- Turns inside a linear stepper motor and drives a screw lengthways; it also carries the rotor's front bearing.
- Screw: stainless, Tr5 x 2 with two starts, right hand, greased. It passes right through.
- Datum: the nut's front end, z = 0, rearward.
- Bearing: 8 mm bore, from z = 2.75 to 6.75. Its inner ring is 9.4 mm across, and the still shield begins at 9.5 mm.
- Rotor shaft: front end at z = 8, 9.45 mm across, with a 7.5 mm socket 8.5 mm deep and then a 5.6 mm bore. The nut must stay fixed in it.
- Around the front end is a still ring with an 8.6 mm bore.
- Thrust: 165 N both ways, onto the bearing forward and the shaft's end rearward. Torque: 0.13 N m.
- Up to 450 rpm; 20,000 a year.

Phosphor bronze runs well on greased stainless steel and is strong enough for walls near 1 mm.

Thrust settles the outline. A flange, 9.4 mm across and 1.25 mm thick, fills the space between bearing and shaft end, so both directions pass over shoulders and not through the press fit. It matches the inner ring and clears the shield.

The front journal is 8.005 mm. The 8 mm spigot measures 7.525 mm, 0.025 mm tight in the shaft. Torque needs only about 2 MPa of pressure there.

The thread is 12 mm long. At 165 N its flanks carry about 3 MPa. Behind it the bore opens to 5.6 mm, so the threading tool runs out freely; the wall there is 0.96 mm, the thinnest.

Journal, flange, spigot and thread are turned in one chucking, which keeps the screw in line with the bearing.

The model, in FreeCAD:

```python
"""Drive nut."""

from math import radians, tan

import FreeCAD as App
import Part
from FreeCAD import Vector

REAR_L, STACK_L, FRONT_L = 6.5, 36.75, 6.75
PILOT_H = 2
CHAMFER = 0.3
CAVITY_DEEP = 5.4
BEARING_ID = 8
BEARING_W = 4
INNER_RING_D = 9.4
SHAFT_BORE = 5.6
SHAFT_SET_IN = 1
SHAFT_L = 48.5
SHOULDER_BREAK = 0.1
NUT_D, NUT_L, NUT_THREAD, NUT_FLANGE, NUT_PRESS = 7.5, 16, 12, 1.25, 0.025
JOURNAL_D = BEARING_ID + 0.005  # k5
WASHER_H = 0.8
SHIM_T = 0.5
RING_ROOM = 5.25  # from the pilot's end to the bearing
SCREW_D = 5
PITCH, LEAD, FLANK = 1, 2, 15
TIP_CLEAR = 0.1
NUT_MINOR = SCREW_D - PITCH
NUT_ROOT = SCREW_D + 2 * TIP_CLEAR
STATOR_FRONT = -REAR_L - STACK_L
REAR_FLOOR = -REAR_L + CAVITY_DEEP
REAR_BEARING = REAR_FLOOR - SHIM_T - WASHER_H - BEARING_W
PILOT_END = STATOR_FRONT - FRONT_L - PILOT_H
FRONT_BEARING = PILOT_END + RING_ROOM
SHAFT_FRONT = -SHAFT_SET_IN - SHAFT_L
SHOULDERS = (FRONT_BEARING + BEARING_W - SHAFT_FRONT, REAR_BEARING - SHAFT_FRONT)


def thread_width(radius):
    """Width of the thread's groove at a radius; the backlash comes off the screw."""
    rise = radius - (SCREW_D - PITCH / 2) / 2
    return PITCH / 2 - 2 * tan(radians(FLANK)) * rise


def thread_groove(root, crest):
    """The groove's section, from the root radius to just past the crest."""
    half = [(r, thread_width(r) / 2) for r in (root, crest)]
    points = [Vector(r, 0, -z) for r, z in half] + [Vector(r, 0, z) for r, z in reversed(half)]
    return Part.makePolygon(points + points[:1])


def threaded(blank, length, root, crest):
    """Cuts both starts."""
    path = Part.Wire(Part.makeHelix(LEAD, LEAD, SCREW_D / 2))
    groove = path.makePipeShell([thread_groove(root, crest)], True, True)
    part = blank.rotated(Vector(0, 0, 0), Vector(0, 0, 1), 45)
    return part.cut([groove.translated(Vector(0, 0, z)) for z in range(-LEAD, length + PITCH, PITCH)])


flange = Part.makeCylinder(INNER_RING_D / 2, NUT_FLANGE, Vector(0, 0, SHOULDERS[0]))
flange = flange.makeChamfer(SHOULDER_BREAK, [e for e in flange.Edges if isinstance(e.Curve, Part.Circle)])
journal = Part.makeCylinder(JOURNAL_D / 2, SHOULDERS[0])
body = Part.makeCylinder((NUT_D + NUT_PRESS) / 2, NUT_L)
nut = body.multiFuse([journal, flange]).removeSplitter()

bore = Part.makeCylinder(NUT_MINOR / 2, NUT_L)
counterbore = Part.makeCylinder(SHAFT_BORE / 2, NUT_L - NUT_THREAD, Vector(0, 0, NUT_THREAD))
nut = nut.cut(bore.fuse(counterbore))

rims = [e for e in nut.Edges if e.CenterOfMass.z < 0.001 or e.CenterOfMass.z > NUT_L - 0.001]
nut = nut.makeChamfer(CHAMFER, rims)

result = threaded(nut, NUT_THREAD, NUT_ROOT / 2, NUT_MINOR / 2 - 0.1)
Part.show(result)
```
